At the foot of a gantry's lifting ram, this piece takes the turning head's reducer. Everything is measured from the ram's axis, in mm.

- Ram, welded on top: a box 235 x 181 outside, 204 x 162 inside.
- Reducer, below: case 320 x 290, M12 threads at x ±140, y ±62 and ±125. Two 12 mm dowels stand up from it at y ±125.
- Its motor, 80 square and centred at x −59, stands up into the ram and must pass through.
- A sheet cover screws to the two sides, 326 apart, by M5 at y ±22 and ±90.

Head and load weigh 435 kg. Hard stops give 5.4 kN downward and 3.2 kN·m of tilting, about x or about y. The head must hang square to the ram. Number a year: 12.

Squareness comes first, and welding spoils it. So the flange is laser-cut from 25.4 mm S355 and welded to the ram. Only after stress relief is its underside milled, which leaves 18.8 mm.

The outline is 326 x 296 mm: the width the cover needs, and a little more than the case. The M12 screws stand outside the ram, 22 mm from its side, so they go in from above. The worst one carries 3.2·10⁶ x 125 / 77,900 + 5,400 / 8 = 5.8 kN.

The window is 200 x 156 mm. The motor reaches x −99, so it passes with 1 mm to spare, and a narrow lip remains under the ram's walls.

One dowel has a round hole. The other has a 14 x 12.05 mm slot pointing to the first, so small errors in their distance don't jam the joint. The cover's threads are in the edges, at mid-thickness.

CAD program (FreeCAD, mm):

```python
"""Ram flange."""

import FreeCAD as App
import Part
from FreeCAD import Vector

X = Vector(1, 0, 0)
Z = Vector(0, 0, 1)
BOTH = (-1, 1)
SEAT = 18.8
FLANGE, FLANGE_WINDOW, FLANGE_BOLT_X, FLANGE_BOLT_Y, FLANGE_DOWEL = (326, 296), (200, 156), 140, (62, 125), 125
SHROUD_BOLT_Y = (22, 90)
CLEARANCE = {3: 3.4, 4: 4.5, 5: 5.5, 6: 6.6, 8: 9, 10: 11, 12: 13.5, 16: 17.5, 20: 22}
DOWEL_SLIDING = 12.02
DOWEL_SLOT = (14, 12.05)  # the second dowel of a pair stands in a slot that points to the first
THREAD_PITCH = {3: 0.5, 4: 0.7, 5: 0.8, 6: 1, 8: 1.25, 10: 1.5, 12: 1.75, 16: 2, 20: 2.5}


def row(kind, size, depth, points, along=Vector(0, 0, -1)):
    """kind: "reamed" to size; "clear" or "blind" (tapped) for a screw of that size."""
    return kind, size, depth, [Vector(*p) for p in points], along


def corners(x, y, z=0, about=(0, 0)):
    return [(about[0] + i * x, about[1] + j * y, z) for i in BOTH for j in BOTH]


FLANGE_HOLES = [row("clear", 12, SEAT, [p for y in FLANGE_BOLT_Y for p in corners(FLANGE_BOLT_X, y, SEAT)]),
                row("reamed", DOWEL_SLIDING, SEAT, [(0, s * FLANGE_DOWEL, SEAT) for s in BOTH]),
                *[row("blind", 5, 10, [(-s * FLANGE[0] / 2, j * y, SEAT / 2) for y in SHROUD_BOLT_Y for j in BOTH],
                      Vector(s, 0, 0)) for s in BOTH]]


def pilot_depth(size, depth):
    """A blind thread's core hole runs three pitches past it."""
    return depth + 3 * THREAD_PITCH[size]


def drill(shape, rows):
    """Cuts the rows into the shape."""
    for kind, size, depth, points, along in rows:
        for p in points:
            if kind == "blind":
                shape = shape.cut(Part.makeCylinder(size / 2, depth, p, along))
                shape = shape.cut(Part.makeCylinder((size - THREAD_PITCH[size]) / 2, pilot_depth(size, depth), p, along))
            else:
                diameter = CLEARANCE[size] if kind == "clear" else size
                shape = shape.cut(Part.makeCylinder(diameter / 2, depth + 1, p, along))
    return shape


def rounded_plate(size, radius):
    x, y = size
    plate = Part.makeBox(x, y, SEAT, Vector(-x / 2, -y / 2, 0))
    return plate.makeFillet(radius, [e for e in plate.Edges if e.BoundBox.ZLength > SEAT / 2])


def dowel_slot(pair):
    first, second = pair[3]
    length, width = DOWEL_SLOT
    direction = (second - first).normalize()
    side = Z.cross(direction) * (width / 2)
    end = direction * (width / 2)
    centre = Vector(second.x, second.y, 0)
    a = centre - direction * ((length - width) / 2)
    b = centre + direction * ((length - width) / 2)
    outline = Part.Wire([
        Part.LineSegment(a - side, b - side).toShape(),
        Part.Arc(b - side, b + end, b + side).toShape(),
        Part.LineSegment(b + side, a + side).toShape(),
        Part.Arc(a + side, a - end, a - side).toShape(),
    ])
    return Part.Face(outline).extrude(Z * SEAT)


part = rounded_plate(FLANGE, 6)
part = part.cut(rounded_plate(FLANGE_WINDOW, 6))
part = part.cut(dowel_slot(FLANGE_HOLES[1]))
part = drill(part, FLANGE_HOLES)

result = part
Part.show(result)
```
